Design the pinion through which a servo motor swings a heavy robot. It drives a spur gear of module 2.5 with 166 teeth, whose axis is 250 mm from the motor's and whose 28 mm wide teeth lie 38 to 66 mm from the motor's mounting face. The motor gives 48 N m, 119 at peak, in both directions; its shaft is 35 mm across and ends 55 mm from that face, with a 10 mm key, an M10 thread in its end and a collar of 43 mm diameter that ends at 5 mm. Pinion and motor go in together through a 104 mm opening, and the teeth run in grease. Yearly need: 100.

The distance settles the teeth: 2 x 250 / 2.5 - 166 = 34. The tip diameter is 90 mm, which passes the opening. At peak torque the tooth force is 119 / 0.0425 = 2.8 kN, reversing, so I use 16MnCr5, turned, hobbed and case hardened.

The teeth are 30 mm wide, from 37 to 67 mm, and overlap the gear by 1 mm at each end. Their free end has a 1.5 mm lead-in because it slides into mesh blind. A plain 60 mm hub fills the distance back to the collar and leaves 9 mm of steel over the keyway.

A loose fit would fret under reversing torque. The bore is therefore 0.02 mm tight, and the pinion is warmed to go on. A 44.5 mm recess in the toothed end has its floor at 55.5 mm, half a millimetre beyond the shaft, so a washer there clamps the pinion against the collar and not the shaft's end.

The part in build123d (millimetres):

```python
"""Axis 1 pinion."""

import math
from collections import namedtuple
from build123d import *

Motor = namedtuple("Motor", "frame flange length cap pilot_r ring_r bolt_r bolt shaft_r shaft key power encoder")
SHAFT_COLLAR = (4, 5)  # what it stands beyond the shaft, and before the flange
MOTOR_L = Motor(180, 75, 438, (88, 27), 57.15, 66, 100, 12, 17.5, 55, (10, 3), (0, -331), (0, -391))  # 180 frame: pilot 114.3, four M12 on 200
MOTOR_M = Motor(176, 20, 206, (70, 26), 57.15, 66, 100, 12, 17.5, 45, (10, 3), (45, -155), (-45, -155))
Gear = namedtuple("Gear", "module teeth width")
BACKLASH = 0.12
PINION_1 = Gear(2.5, 34, 30)
PINION_4 = Gear(2.5, 26, 30)
PINION_5 = Gear(2, 30, 16)
PINION_SIZES = {PINION_1: (MOTOR_L, 30, 67), PINION_4: (MOTOR_M, 28.5, 61), PINION_5: (MOTOR_M, 26.5, 57.5)}  # motor, hub radius, reach from the motor's face
END_WASHER_R = 22


def up(z):
    return Pos(0, 0, z)


def polar(r, angle):
    return r * math.cos(math.radians(angle)), r * math.sin(math.radians(angle))


def joined(arcs):
    """The face inside arcs (start, middle, end) and corners (point,), with straight lines from one to the next."""
    edges = []
    for arc, following in zip(arcs, arcs[1:] + arcs[:1]):
        if len(arc) == 3:
            edges.append(Edge.make_three_point_arc(*arc))
        if (arc[-1] - following[0]).length > 1e-6:
            edges.append(Edge.make_line(arc[-1], following[0]))
    face = Face(Wire(edges))
    return face if face.normal_at().Z > 0 else joined([arc[::-1] for arc in arcs[::-1]])


def rounded(*corners):
    """A polygon of corners (u, v) or (u, v, radius)."""
    points, arcs = [Vector(*corner[:2]) for corner in corners], []
    for k, (point, corner) in enumerate(zip(points, corners)):
        if len(corner) == 2 or not corner[2]:
            arcs.append((point,))
            continue
        a, b = (points[k - 1] - point).normalized(), (points[(k + 1) % len(points)] - point).normalized()
        half, r = math.acos(a.dot(b)) / 2, corner[2]
        arcs.append((point + a * (r / math.tan(half)), point + (a + b).normalized() * (r / math.sin(half) - r), point + b * (r / math.tan(half))))
    return joined(arcs)


def oblong(u0, u1, v0, v1, r=0):
    return rounded((u0, v0, r), (u1, v0, r), (u1, v1, r), (u0, v1, r))


PLAN = Location()
CUT = Mode.SUBTRACT


def prism(outline, start, end, view=PLAN, mode=Mode.ADD):
    extrude(view * up(start) * outline, amount=end - start, mode=mode)


def spun(profile):
    return Solid.revolve(Plane.XZ * rounded(*profile), 360, Axis.Z)


def turned(profile, places=(PLAN,), mode=Mode.ADD):
    """Revolves corners (radius, z) about each place's z."""
    solid = spun(profile)
    add([place * solid for place in places], mode=mode)


Blend = namedtuple("Blend", "r z radius")


def broken(*corners):
    """A lathe profile; a corner (radius, z, size) is chamfered, and a Blend is rounded."""
    profile = []
    for k, corner in enumerate(corners):
        if len(corner) == 2 or isinstance(corner, Blend):
            profile.append(corner)
            continue
        for other in (corners[k - 1], corners[(k + 1) % len(corners)]):
            f = corner[2] / math.dist(corner[:2], other[:2])
            profile.append((corner[0] + (other[0] - corner[0]) * f, corner[1] + (other[1] - corner[1]) * f))
    return profile


def pitch_r(gear):
    return gear.module * gear.teeth / 2


def tip_r(gear):
    return pitch_r(gear) + gear.module


def toothed(gear):
    """The outline that a 20 degree hob leaves; a gap lies on +x."""
    m, r, alpha = gear.module, pitch_r(gear), math.radians(20)
    half, nose = (math.pi * m / 2 + BACKLASH) / 2, 0.2 * m
    nose_depth = 1.25 * m - nose
    nose_across = half - nose_depth * math.tan(alpha) - nose / math.cos(alpha)

    def cut_by(across, depth, normal):
        aside = depth / math.tan(normal)
        return math.hypot(r - depth, aside), math.degrees((across - aside) / r + math.atan2(aside, r - depth))

    low = nose_depth + nose * math.sin(alpha)
    high = (r * math.sin(alpha) - math.sqrt(tip_r(gear) ** 2 - (r * math.cos(alpha)) ** 2)) * math.sin(alpha)
    root = [cut_by(nose_across + nose * math.cos(t), nose_depth + nose * math.sin(t), t) for t in (math.pi / 2, math.radians(42), alpha)]
    flank = [cut_by(half - depth * math.tan(alpha), depth, alpha) for depth in (low, (low + high) / 2, high)]
    arcs = []
    for k in range(gear.teeth):
        for s, curve in ((-1, flank[::-1]), (-1, root[::-1]), (1, root), (1, flank)):
            arcs.append(tuple(Vector(*polar(radius, 360 * k / gear.teeth + s * angle)) for radius, angle in curve))
    return joined(arcs)


def cut_teeth(gear, start):
    prism(Face(Wire.make_circle(tip_r(gear) + 2), [toothed(gear).outer_wire()]), start, start + gear.width, mode=CUT)


KEYWAY = (MOTOR_L.key[0], MOTOR_L.shaft_r + MOTOR_L.key[1] + 0.3)  # DIN 6885 for a 35 shaft
PINION_BORE_R = MOTOR_L.shaft_r - 0.01


def washer_seat(gear):
    return PINION_SIZES[gear][0].shaft + 0.5


def pinion_blank(gear, over=0):
    """z = 0 is the face of the motor's flange; the teeth have a lead-in at the end that goes into mesh."""
    _, hub, end = PINION_SIZES[gear]
    start, tip, recess = SHAFT_COLLAR[1], tip_r(gear) + over, END_WASHER_R + 0.25
    return broken((PINION_BORE_R, start, 0.8), (hub, start, 0.8), (hub, end - gear.width), (tip, end - gear.width), (tip, end, 1.5 + over),
                  (recess, end, 0.5), (recess, washer_seat(gear)), (PINION_BORE_R, washer_seat(gear)))


gear = PINION_1

with BuildPart() as part:
    turned(pinion_blank(gear, 1))
    cut_teeth(gear, PINION_SIZES[gear][2] - gear.width)
    prism(oblong(0, KEYWAY[1], -KEYWAY[0] / 2, KEYWAY[0] / 2), 0, 80, mode=CUT)

result = part.part
```
